Installers lead cables from behind into the top of a wall-hung battery box. We need the tub there that shuts them off from the case. Measure x from the case's middle, y back from its front and z up from its bottom.

The top sheet's underside is at z 798.5, and it is cut away within x ±176 from y 57 back. The back sheet, inner face at y 168.5, is open there above z 758.5. A connection plate, 346 x 107 and centred at y 114.5, lies in the tub at z 758.5, held by M4 screws at x ±55 and ±165, y 67.5 and 161.5. Parts hanging from it reach x ±151 and y 77 to 155. Allow 1.5 kg for all that, at 23.5 g in transport: 350 N. An M6 earth bolt enters from the rear at x -70, z 780. 3,000 a year, indoors.

The tub has a floor and three walls, and its rear stays open for the cables. At 3,000 a year a drawing die would not pay, so it is laser-cut from 1.5 mm DC01, folded, welded into the case and powder-coated with it. The seats round the earth bolt and the plate's eight screws, and the threads of their nuts, are masked from the powder, since the earth connection needs bare metal there.

The walls stand 40 high and butt against the underside of the top sheet. The side walls' inner faces are 352 apart, flush with the cut-out. The front wall is 0.3 short at each end for the weld, and reliefs at the two front corners keep the bends from tearing.

The floor has an opening of 314 x 82. It passes the hanging parts with 6 mm to spare left and right, and leaves a ledge 13 to 19 wide under the plate. Eight 5.4 holes in that ledge take press-in M4 nuts, each loaded with 350 / 8 = 44 N. Such nuts need 6.9 from their centres to an edge, or the edge bulges and they hold less. An opening 82 deep throughout would leave the four at x ±55 only 6.0, so it is narrowed to 80 between x ±70, which gives them 7.0; the parts that reach y 77 and 155 hang beyond x ±100 and still pass. An 8.7 hole in the front wall takes the earth bolt's nut.

The part in OpenSCAD (millimetres):

```openscad
// Recess tray. x and y are measured as in the brief;
// z = 0 is the floor's upper face, 758.5 above the case's bottom.

$fn = 96;

WIDTH = 491;
DEPTH = 170;
HEIGHT = 800;
SHEET = 1.5;
SEAM = 0.3;
RELIEF = 1.5 * SHEET;  // at a box's corner, from the inner faces
BACK_Y = DEPTH - SHEET;
RECESS_W = 352;
RECESS_Y = 57;
DECK_Z = HEIGHT - 40;  // top of the interface plate
TRAY_Z = DECK_Z - SHEET;
CLINCH_M4 = 5.4;  // clinch nuts: hole
CLINCH_M6 = 8.7;
EARTH_X = -70;  // earth bolt in the recess
EARTH_Z = DECK_Z + 20;
DECK_Y = 114.5;
HATCH_W = 314;
HATCH_D = 82;
HATCH_R = 4;
HATCH_WAIST_W = 140;  // the hatch is narrower between the middle screws' nuts,
HATCH_WAIST_D = 80;   // which need 6.9 from their centres to its edge
DECK_SCREWS = [for (x = [-165, -55, 55, 165], y = [-47, 47]) [x, DECK_Y + y]];

half = RECESS_W / 2;
top = HEIGHT - SHEET - TRAY_Z;
eps = 0.01;

// The section of a folded sheet: a channel with the given inner width,
// its inner corner at the origin. Bends have SHEET as inner radius.
module folded(width) {
    intersection() {
        difference() {
            offset(r = 2 * SHEET) offset(delta = -SHEET) square([width, 2 * top]);
            offset(r = SHEET) offset(delta = -SHEET) square([width, 2 * top]);
        }
        translate([-2 * SHEET, -2 * SHEET])
            square([width + 4 * SHEET, top + 2 * SHEET]);
    }
}

// Floor and side walls
module channel() {
    difference() {
        translate([-half, BACK_Y, 0])
            rotate([90, 0, 0])
                linear_extrude(BACK_Y - RECESS_Y - SEAM)
                    folded(RECESS_W);
        // room for the front wall's bend
        translate([0, RECESS_Y, 0])
            cube([WIDTH, 2 * RELIEF, 2 * RELIEF], center = true);
    }
}

module front_wall() {
    difference() {
        translate([-(half - SEAM), RECESS_Y, 0])
            rotate([90, 0, 90])
                linear_extrude(2 * (half - SEAM))
                    intersection() {
                        folded(RECESS_W);
                        translate([-2 * SHEET, -2 * SHEET])
                            square([RELIEF + eps + 2 * SHEET, top + 4 * SHEET]);
                    }
        // corner reliefs
        for (x = [-half, half])
            translate([x, RECESS_Y, 0])
                cube([2 * RELIEF, 2 * RELIEF + 4 * eps, 2 * RELIEF], center = true);
    }
}

module deck_openings() {
    translate([0, DECK_Y])
        difference() {
            offset(r = HATCH_R)
                square([HATCH_W - 2 * HATCH_R, HATCH_D - 2 * HATCH_R], center = true);
            // the waist: half of each strip lies within the hatch
            for (side = [-1, 1])
                translate([0, side * HATCH_D / 2])
                    square([HATCH_WAIST_W, HATCH_D - HATCH_WAIST_D], center = true);
        }
    for (p = DECK_SCREWS)
        translate(p) circle(d = CLINCH_M4);
}

difference() {
    union() {
        channel();
        front_wall();
    }
    translate([0, 0, -SHEET - eps])
        linear_extrude(SHEET + 2 * eps)
            deck_openings();
    translate([EARTH_X, RECESS_Y + eps, EARTH_Z - TRAY_Z])
        rotate([90, 0, 0])
            cylinder(d = CLINCH_M6, h = SHEET + 2 * eps);
}
```
